Nine keys on an instrument's sloping panel must work snap domes on a circuit board behind it, and keep spilled liquid out.

Interfaces, with x from the panel's middle and s up the slope, in mm:
- The panel is 1.2 thick, with openings of 14.6 x 8.6 and 1.5 corners: four upright at s 22.3, from x -65.2 at a pitch of 12, and five flat at s 26.5, from x -11 at a pitch of 19.
- The board lies 5.8 behind the panel's inner face.
- Under each key's centre stands a steel dome, 8 across, its crown 0.31 above the board. It snaps at about 2.6 N and closes its contact after 0.22.
- Films 0.5 thick in all cover the board over 152 x 18.5, centred at s 24.4, with 5 mm holes over the domes.
- A display begins at s 34.

The finger should meet no more than about 5 N. Fingers are often gloved and wet with ethanol.

One silicone moulding can be keys, return springs and seal together, and it stands ethanol. I press it in 50 Shore A.

The mat is 5.8 mm thick, so it fills the space between panel and board and needs no fixing of its own. A bead 0.6 wide and 0.2 high runs round its front face; the panel squeezes it, and liquid that gets past a key stops there. The back is relieved by 0.5 mm where the films lie.

Each key is 14 x 8 mm at its root, 0.3 mm clear of the opening all round, and tapers by 5 degrees. It stands 3 mm above the panel, easy to find with a glove. It hangs on a web 1.5 mm wide and 0.5 mm thick, thin enough to add only a newton or so before the click.

Behind it a 6 mm peg narrows to a tip of about 2 mm, so that it presses the dome's crown and passes the 5 mm hole. The tip rests 0.19 mm above the dome, which therefore carries no load until the key is pressed.

The upright keys breathe through the 0.3 mm gap along the films' lower edge. The five flat ones have a groove in the mat's back, 1 mm wide and 0.5 mm deep, along s 26.5: it runs through the walls between these keys and out at the right-hand edge, and leaves the pegs whole. Without it, some 750 mm³ of air would be shut in behind each flat key. A press of 0.4 mm displaces about 58 mm³ of it, which adds 1.2 N; with 2.6 N for the dome and 1 N for the web that makes 4.8 N, and the rubber's own give takes it past 5 N. With the groove, dome and web make 3.6 N, which leaves 1.4 N for that give.

The model, in FreeCAD:

```python
"""Keypad. Nine keys on thin webs, z = 0 against the panel's inner face; a peg under each snaps its dome."""

import math

import FreeCAD as App
import Part
from FreeCAD import Vector

SHEET = 1.2
FILM = 0.25
KEY_BEAD = (0.6, 0.2)
KEY, KEY_H, KEY_R, KEY_PLAY, KEY_WEB, KEY_SKIN = (14, 8), 3, 1.2, 0.3, 1.5, 0.5
DIGIT_KEYS = [(-65.2 + 12 * i, 22.3) for i in range(4)]
MODE_KEYS = [(-11 + 19 * i, 26.5) for i in range(5)]
Z = Vector(0, 0, 1)
KEYS = [App.Placement(Vector(x, s, 0), App.Rotation(Z, 90)) for x, s in DIGIT_KEYS]
KEYS += [App.Placement(Vector(x, s, 0), App.Rotation()) for x, s in MODE_KEYS]
STANDOFF_H = 7
PEG_D = 6
PEG_TIP = (2, 1)
PEG_GAP = 0.15
DOME_T = 0.06
DOME_RISE = 0.25
DOME_FILM = (152, 18.5)
DOME_FILM_S = 24.4
VENT = (1, 0.5)


def span(u0, u1, v0, v1, radius, z=0):
    """A rounded rectangle between its edges, as a wire at height z."""
    corners = [
        (u1 - radius, v1 - radius, 0),
        (u0 + radius, v1 - radius, 90),
        (u0 + radius, v0 + radius, 180),
        (u1 - radius, v0 + radius, 270),
    ]
    arcs = [Part.makeCircle(radius, Vector(x, y, z), Z, a, a + 90) for x, y, a in corners]
    edges = []
    for arc, following in zip(arcs, arcs[1:] + arcs[:1]):
        edges += [arc, Part.makeLine(arc.Vertexes[-1].Point, following.Vertexes[0].Point)]
    return Part.Wire(edges)


def turned(*profile):
    """A body of revolution about Z from (radius, z) corners."""
    points = [Vector(r, 0, z) for r, z in profile]
    return Part.Face(Part.makePolygon(points + points[:1])).revolve(Vector(0, 0, 0), Z, 360)


def at_keys(shape):
    """A copy of the shape at every key."""
    return [shape.transformed(place.toMatrix()) for place in KEYS]


depth, room = STANDOFF_H - SHEET, (KEY[0] + 2 * KEY_WEB, KEY[1] + 2 * KEY_WEB)

fields = []
for keys, (w, h) in ((DIGIT_KEYS, room[::-1]), (MODE_KEYS, room)):
    fields.append(Part.Face(span(
        keys[0][0] - w / 2 - 1.6,
        keys[-1][0] + w / 2 + (5 if keys is DIGIT_KEYS else 1.6),
        keys[0][1] - h / 2 - 1.6,
        keys[0][1] + h / 2 + 1.6,
        1,
    )))
mat = fields[0].fuse(fields[1]).removeSplitter().Faces[0]
keypad = mat.extrude(Vector(0, 0, -depth))

# a bead that seals on the panel
bead = mat.makeOffset2D(-0.5).extrude(Vector(0, 0, KEY_BEAD[1]))
bead = bead.cut(mat.makeOffset2D(-0.5 - KEY_BEAD[0]).extrude(Vector(0, 0, KEY_BEAD[1])))
keypad = keypad.fuse(bead).removeSplitter()

pocket = Part.Face(span(-room[0] / 2, room[0] / 2, -room[1] / 2, room[1] / 2, KEY_R + KEY_WEB, -depth))
keypad = keypad.cut(at_keys(pocket.extrude(Vector(0, 0, depth - KEY_SKIN))))

# a vent from the flat keys' pockets to the right-hand edge, deeper than the films' room; the pegs come later, so it spares their tips
vent_x, vent_s = MODE_KEYS[0]
vent_l = MODE_KEYS[-1][0] + room[0] - vent_x
keypad = keypad.cut(Part.makeBox(vent_l, VENT[0], 2 * FILM + VENT[1], Vector(vent_x, vent_s - VENT[0] / 2, -depth)))

top = SHEET + KEY_H
draft = top * math.tan(math.radians(5))
u, v = KEY[0] / 2, KEY[1] / 2
key = Part.makeLoft([
    span(-u, u, -v, v, KEY_R),
    span(-u + draft, u - draft, -v + draft, v - draft, KEY_R - draft, top),
], True, True)
key = key.makeFillet(0.5, [e for e in key.Edges if e.CenterOfMass.z > top - 0.01])

tip, end = PEG_TIP[0] / 2, DOME_RISE + DOME_T + PEG_GAP - depth
peg = turned((0, end), (tip, end), (tip + PEG_TIP[1], end + PEG_TIP[1]), (PEG_D / 2, end + PEG_TIP[1]), (PEG_D / 2, 0), (0, 0))
keypad = keypad.multiFuse(at_keys(key) + at_keys(peg)).removeSplitter()

# room for the domes' films; this also takes 0.04 off the pegs' tips
film_w = DOME_FILM[1] + 2 * KEY_PLAY
films = Part.makeBox(DOME_FILM[0], film_w, 2 * FILM, Vector(-DOME_FILM[0] / 2, DOME_FILM_S - film_w / 2, -depth))
keypad = keypad.cut(films).removeSplitter()

result = keypad
Part.show(result)
```
